We bolt a heavy hollow collar to the posts of a lifting column, and this part is the collar's bolting face.

Use its centre as the datum. On one side lies the post's pad, 240 mm fore and aft by 210 mm high, with four M16 threads at ±78 mm fore and aft and ±80 mm in height. On the other side the collar is welded on. It is 100 mm high, centred on the datum, and runs from 65 mm in front of it to beyond the rear edge. The 15 mm gap between pad and collar is this part's room.

At worst the joint passes 7.7 kN m about the fore-and-aft axis and 20 kN vertically (estimates), in both directions. A spanner must reach the bolts. Make 48 a year.

The plate matches the pad at 240 by 210 mm and fills the 15 mm gap. It is laser-cut from S355 with four 17.5 mm clearance holes, corners rounded by 10 mm and edges dressed.

The moment pulls on the upper or lower pair of bolts, while the collar's far edge, 80 + 50 = 130 mm from them, presses the plate on the pad: 7.7 / 0.13 = 59 kN, or 30 kN a bolt, which an M16 of grade 8.8 holds easily. The plate works harder. The bolts stand 30 mm beyond the collar's edge, and the collar backs the plate over 185 mm, so bending reaches 59,000 × 30 / (185 × 15² / 6) = 255 MPa. That is 20 MPa over the yield of S235, which would give way at the collar's edge, so the plate is of S355, which yields at 355 MPa. It needs the full 15 mm, as 12 mm would yield even in S355.

An M16 head is about 28 mm across its corners. At 80 mm from the centre it clears the collar by 16 mm, so an open spanner gets on.

The model, in CadQuery:

```python
"""Collar mount, lying flat: x runs fore and aft and y upward from the plate's centre, and z = 0 is one of its faces."""

import cadquery as cq

EDGE = 0.4  # cut edges that a hand meets are dressed by so much with a flap disc before blasting
POST_D = 270
FLANGE_T = 15
WEB_W = POST_D - 2 * FLANGE_T
PAD_H = 210
MOUNT_T = 15  # in S355; S235 would yield at the collar's edge
PAD_BOLTS = [(x, z) for x in (-78, 78) for z in (-80, 80)]
CLEAR = {3: 3.4, 4: 4.5, 5: 5.5, 6: 6.6, 8: 9, 10: 11, 12: 13.5, 16: 17.5, 20: 22}


def dress(plate):
    """Chamfers the outline and the windows of a flat plate, on both of its faces."""
    return plate.faces("<Z or >Z").edges().chamfer(EDGE)


plate = (
    cq.Workplane("XY")
    .box(WEB_W, PAD_H, MOUNT_T, centered=(True, True, False))
    .edges("|Z")
    .fillet(10)
)

result = (
    dress(plate)
    .faces(">Z")
    .workplane(origin=(0, 0, 0))
    .pushPoints(PAD_BOLTS)
    .hole(CLEAR[16])
)
```
